Both the tilting head of a welding positioner and the rocker that steers it swing on greased pins of 50 mm, and this part is the bearing housing in each. It joins two 20 mm plates that stand 110 mm apart, each with an 81 mm opening. Outside them, the bosses of the lifting arm leave 156 mm. Two flanged bronze bushes go in from the ends, each 60 mm in outside diameter and 30 mm long, with a 3 mm flange; leave 1 mm of play at each end. Expect up to 85 kN across the pin at a slow swing, and dust. Grease comes from an M6 nipple. Forty machines a year take 160 of them.

Of the 156 mm between the arm's bosses, two flanges and the play take 8 mm, so the housing is 148 mm long. That sets the two bushes as far apart as they can go, which steadies the frame against a load off to one side. They carry 85,000 / (2 × 30 × 50) = 28 N/mm², modest for greased bronze at a slow swing.

I turn it from S355 hollow bar. Spigots of 80 mm diameter fit the plates' openings, and a 90 mm collar, 110 mm long, spaces the plates while they are welded. The wall is 15 mm in the middle and 10 mm at the ends.

The 60 mm bore is finished after welding, in line with its partner on the other side of the frame. An M6 hole at mid-length feeds the 88 mm space between the bushes, which stores grease for both and pushes dust outwards.

CAD program (CadQuery, mm):

```python
"""Hub."""

import cadquery as cq

BUSH_D = 60
LEAD_IN = 1
BOSS_D, BOSS_COLLAR_D, HUB_L = 80, 90, 148
PLATE = 20  # arm, rocker and head plates
FORK_W = 150  # over the two plates of rocker and head
FORK_GAP = FORK_W - 2 * PLATE


def sleeve(bore, length, collar_from, collar_to):
    """A boss that is welded into plates against its collar, and bored in line afterwards."""
    collar = (
        cq.Workplane("XY", origin=(0, 0, collar_from))
        .circle(BOSS_COLLAR_D / 2)
        .extrude(collar_to - collar_from)
    )
    return (
        cq.Workplane("XY")
        .circle(BOSS_D / 2)
        .extrude(length)
        .union(collar)
        .faces(">Z")
        .workplane()
        .hole(bore)
        .faces("<Z or >Z")
        .edges()
        .chamfer(LEAD_IN)
    )


hub = sleeve(BUSH_D, HUB_L, (HUB_L - FORK_GAP) / 2, (HUB_L + FORK_GAP) / 2)
hub = hub.cut(
    cq.Workplane("YZ", origin=(0, 0, HUB_L / 2)).circle(3).extrude(BOSS_COLLAR_D)
)

result = hub
```
